We wind coils directly on the teeth of a motor stator and need insulation between copper and iron, and between neighbouring coils. One piece per tooth side, 24 a motor, so 1.44 million a year.

Measure from the motor's axis, x along the tooth. The tooth side is flat, 2.1 mm off the tooth's middle, from x = 14 to 24.3. There the yoke runs square to it as far as the slot's middle line, which lies at 15° to the tooth. At x = 14 the shoe leans outward for 0.84 mm to the slot's mouth, 1.8 mm wide. Inner corners are R0.3. The stack is 52.5 mm long. A moulded bobbin on each end of the tooth keeps the wire off the end faces. Its saddle is as wide as the tooth, with sides that rise straight for 0.9 mm from the stack and then round over; your part stands against them.

The coil goes on after your part: 54 turns of 0.67 mm wire, which need nearly all the slot. The yoke is hinged at the slots' middle lines: the stack is unrolled into a row of poles for winding, and rolled shut afterwards. The next coil belongs to another phase of the 200 V supply. The winding runs at about 100 °C and must be good for 130 °C.

Space decides this part: every tenth of a millimetre is taken from the copper. Polyester film 0.15 mm thick insulates well above 200 V and suits 130 °C. It is cut flat on a steel-rule die and creased hot over a form.

The film follows the shoe, tooth side and yoke, with 0.3 mm bends that match the slot's corners. Its lip is 1.5 mm long, so it reaches about 0.7 mm past the shoe's edge into the mouth, where wire could otherwise touch bare iron.

A flap of 10.6 mm stays open for winding and is then folded over the finished coil along the slot's middle. Next to the neighbour's flap it puts two films, 0.3 mm, between the phases. At 54.3 mm the liner stands 0.9 mm out of the stack at each end. Turned end for end, the same piece fits the other side of the tooth.

CAD program (CadQuery, mm):

```python
"""Slot liner. Lies on shoe, tooth and yoke, and is folded over the finished coil."""

import math
import cadquery as cq

TEETH = 12
SLOT_ANGLE = 180 / TEETH  # from a tooth to the middle of the next slot
LAMINATION_T, LAMINATIONS = 0.35, 150
STACK_L = LAMINATION_T * LAMINATIONS
SLOT_MOUTH, SHOE_TIP, SHOE_ROOT = 1.8, 13.6, 14
TOOTH_W = 4.2
TOOTH_END = 24.3
FILM_T, FILM_PLAY, FILM_OUT = 0.15, 0.05, 0.9  # slot liner: thickness, gap to the next one, how far it stands out of the stack
FILM_LIP, FILM_FLAP = 1.5, 10.6  # its lip reaches over the shoe into the slot's mouth, and its flap lies between the phases


def slope(angle):
    return math.tan(math.radians(angle))


def in_slot(radius, aside=0):
    """A point on the middle line of the slot beside a tooth that points along x, or so far aside of it toward that tooth."""
    c, s = math.cos(math.radians(SLOT_ANGLE)), math.sin(math.radians(SLOT_ANGLE))
    return cq.Vector(radius * c + aside * s, radius * s - aside * c)


def left(direction):
    return cq.Vector(-direction.y, direction.x)


SHOE_EDGE, TOOTH_ROOT, TOOTH_TOP = in_slot(SHOE_TIP, SLOT_MOUTH / 2), cq.Vector(SHOE_ROOT, TOOTH_W / 2), cq.Vector(TOOTH_END, TOOTH_W / 2)
SLOT_DEPTH = TOOTH_END / math.cos(math.radians(SLOT_ANGLE))  # radius of its deepest corner
FILM_L = STACK_L + 2 * FILM_OUT
FILM_FOLD = SLOT_DEPTH - FILM_PLAY / 2 * slope(SLOT_ANGLE)
FILM_PATH = [TOOTH_ROOT + (SHOE_EDGE - TOOTH_ROOT).normalized() * FILM_LIP, TOOTH_ROOT, TOOTH_TOP,  # its outer face
             in_slot(FILM_FOLD, FILM_PLAY / 2), in_slot(FILM_FOLD - FILM_FLAP, FILM_PLAY / 2)]
BEND_R = 2 * FILM_T  # on the outer face

# centre of each bend, and the inward normals of the film before and after it
bends = []
for before, corner, after in zip(FILM_PATH, FILM_PATH[1:], FILM_PATH[2:]):
    u, v = (corner - before).normalized(), (after - corner).normalized()
    centre = corner + (v - u) * (BEND_R / u.cross(v).z)
    bends.append((centre, left(u), left(v)))

# along the outer face, and back along the inner one
profile = cq.Workplane("XY").moveTo(FILM_PATH[0].x, FILM_PATH[0].y)
for centre, n1, n2 in bends:
    start, end = centre - n1 * BEND_R, centre - n2 * BEND_R
    profile = profile.lineTo(start.x, start.y).tangentArcPoint((end.x, end.y), relative=False)
flap_end = FILM_PATH[-1] + bends[-1][2] * FILM_T
profile = profile.lineTo(FILM_PATH[-1].x, FILM_PATH[-1].y).lineTo(flap_end.x, flap_end.y)
for centre, n1, n2 in reversed(bends):
    start, end = centre - n2 * (BEND_R - FILM_T), centre - n1 * (BEND_R - FILM_T)
    profile = profile.lineTo(start.x, start.y).tangentArcPoint((end.x, end.y), relative=False)
lip_end = FILM_PATH[0] + bends[0][1] * FILM_T

liner = profile.lineTo(lip_end.x, lip_end.y).close().extrude(FILM_L / 2, both=True)

result = liner
```
